A sideways knock tries to swing a drone's arm round its root screws. This piece stops it, one on each side of the craft: 400 a year.

Datum is the craft's centre, x outward and y to the tail. The piece lies in a 5 mm gap between two plates. Two M3 screws pass through it at x 15.25, y ±15.25. The rear arm's flank is a straight line through x 15.25, y 19.4, rising outward at 38.8 degrees; the front arm mirrors it. Both arms are 5 mm thick.

Wires pass through a window whose edge is at x 10. Between the screws the plate's edge comes in to x 15.6, and nothing should stick out more than 1 mm beyond the edge.

Worst case is 50 N at the arm's tip, 91 mm from its outer screw. The piece can bear on the flank about 8.5 mm inside that screw.

The knock is magnified at the root: 50 × 91 / 8.5 = 535 N pressing on this key. It is a flat shape in a 5 mm gap, so I rout it from 5 mm phenolic laminate, the full height of the arm's flank.

Each end is cut parallel to its arm with 0.05 mm of play, close enough to stop a swing early and still drop in by hand. The straight contact is 6.8 mm long, or 34 mm² at full thickness, so the pressure is about 16 MPa. That is low for the laminate.

Two lobes surround the 3.2 mm screw holes, with 1.6 mm left between hole and flank. Between them the key narrows to a waist from x 10.8 to 15.2. That clears the wire window and, at the waist, stays inside the plate's edge. The shape is symmetrical front to rear, so one part fits both sides.

The part in OpenSCAD (millimetres):

```openscad
// Side key.

$fn = 96;

ARM_T = 5;
M3_CLEAR = 3.2;
CENTRE_POST = [16, 29];
STACK = 30.5;  // flight stack square, M3
ARM_SWEEP = 38.8;
ROOT_KEY_SIDE = 7;
ROOT_PLAY = 0.05;
KEY_LOBE_R = 4.5;
KEY_WAIST = [10.8, 15.2];
eps = 0.01;

// A whole outline from its half at y > 0.
function mirrored_v(half) = [
    each half,
    for (i = [len(half) - 1 : -1 : 0]) [half[i][0], -half[i][1], half[i][2]]
];

function unit(v) = v / norm(v);
function xy(c) = [c[0], c[1]];

// The arc of radius r that rounds corner p between its neighbours a and b.
function corner_arc(a, p, b, r) =
    let (
        back = unit(a - p),
        on = unit(b - p),
        half = acos(back * on) / 2,
        centre = p + unit(back + on) * r / sin(half),
        start = p + back * r / tan(half) - centre,
        from = atan2(start[1], start[0]),
        turn = sign(cross(on, back)) * (180 - 2 * half),
        steps = ceil(abs(turn) * $fn / 360)
    )
    [for (i = [0 : steps])
        let (angle = from + turn * i / steps)
        centre + r * [cos(angle), sin(angle)]];

// A face of lines and tangent arcs, from corners given as [x, y, radius].
module outline(corners) {
    n = len(corners);
    polygon([
        for (k = [0 : n - 1])
            each corner_arc(
                xy(corners[(k + n - 1) % n]),
                xy(corners[k]),
                xy(corners[(k + 1) % n]),
                corners[k][2]
            )
    ]);
}

// The y where a line along the rear left arm, v mm to the tail side of its centre line, crosses the given x.
function flank(v, x) =
    CENTRE_POST[1] + (x - CENTRE_POST[0]) * tan(ARM_SWEEP) + v / cos(ARM_SWEEP);

inner = KEY_WAIST[0];
outer = KEY_WAIST[1];
lobe = STACK / 2 + KEY_LOBE_R;
heel = flank(-ROOT_KEY_SIDE - ROOT_PLAY, inner);
toe = flank(-ROOT_KEY_SIDE - ROOT_PLAY, lobe);

module key() {
    difference() {
        linear_extrude(ARM_T)
            outline(mirrored_v([
                [inner, heel, 1],
                [lobe, toe, 2],
                [lobe, 12.5, 4],
                [outer, 7, 8]
            ]));
        for (side = [1, -1])
            translate([STACK / 2, side * STACK / 2, -eps])
                cylinder(h = ARM_T + 2 * eps, r = M3_CLEAR / 2);
    }
}

key();
```
